- One of two upright ears, 85 apart, that carry the hinge of a truck's steering handle.
- Datum: the hinge axis, 58 above the steel collar on which the ears stand; y runs to the rear.
- Hinge pin: 12 in diameter.
- A second pin of 8 mm, at y −13.5, z −23.4, holds a gas spring's foot and stops the handle's swing.
- A plastic cover closes the back. Its screws are M4, at y 26, z −3 and −45; its inside is 59 behind the axis.
- Someone may push with 300 N on the grips, 474 from the hinge, when the handle is at its stop.
- The two ears' holes must line up. 400 a year.

At the stop, 300 N × 474 mm is held by a pin only 27 mm from the hinge: 5.3 kN, or 2.6 kN for each ear. In 8 mm plate the pin's hole bears 2.6 kN / (8 × 8) = 41 MPa, which S235 takes without a bush.

The ear is a flat laser-cut plate, 68 wide, with a round top of R34 about the hinge. It stands on its full width for the weld to the collar. It stays well inside the cover and leaves 28 mm of steel above the 12 mm hole.

Both pin holes are reamed through the pair after welding, since heat would pull holes made earlier out of line. The M4 threads for the cover are tapped before, as a plastic cover needs no such accuracy.

The outline and holes suit either side, so one part serves as both ears.

The part in CadQuery (millimetres):

```python
"""Yoke cheek."""

import math
import cadquery as cq

YOKE_Z = 928
YOKE_H = 24
YOKE_T = 8
YOKE_R = 34
PIVOT_Z = 1010
PIVOT_D = 12
SPRING_R = 27
SPRING_ANGLE = 150
SPRING_PIN = 8
SHROUD_SCREWS = ((26, -45), (26, -3))


def sin(degrees):
    return math.sin(math.radians(degrees))


def cos(degrees):
    return math.cos(math.radians(degrees))


SPRING_FOOT = (-SPRING_R * sin(SPRING_ANGLE), SPRING_R * cos(SPRING_ANGLE))

cheek = (
    cq.Workplane("YZ")
    .moveTo(-YOKE_R, 0)
    .lineTo(-YOKE_R, -(PIVOT_Z - YOKE_Z - YOKE_H))
    .lineTo(YOKE_R, -(PIVOT_Z - YOKE_Z - YOKE_H))
    .lineTo(YOKE_R, 0)
    .threePointArc((0, YOKE_R), (-YOKE_R, 0))
    .close()
    .pushPoints([(0, 0)])
    .circle(PIVOT_D / 2)
    .pushPoints([SPRING_FOOT])
    .circle(SPRING_PIN / 2)
    .pushPoints(SHROUD_SCREWS)
    .circle(4 / 2)  # M4
    .extrude(YOKE_T / 2, both=True)
)

result = cheek
```
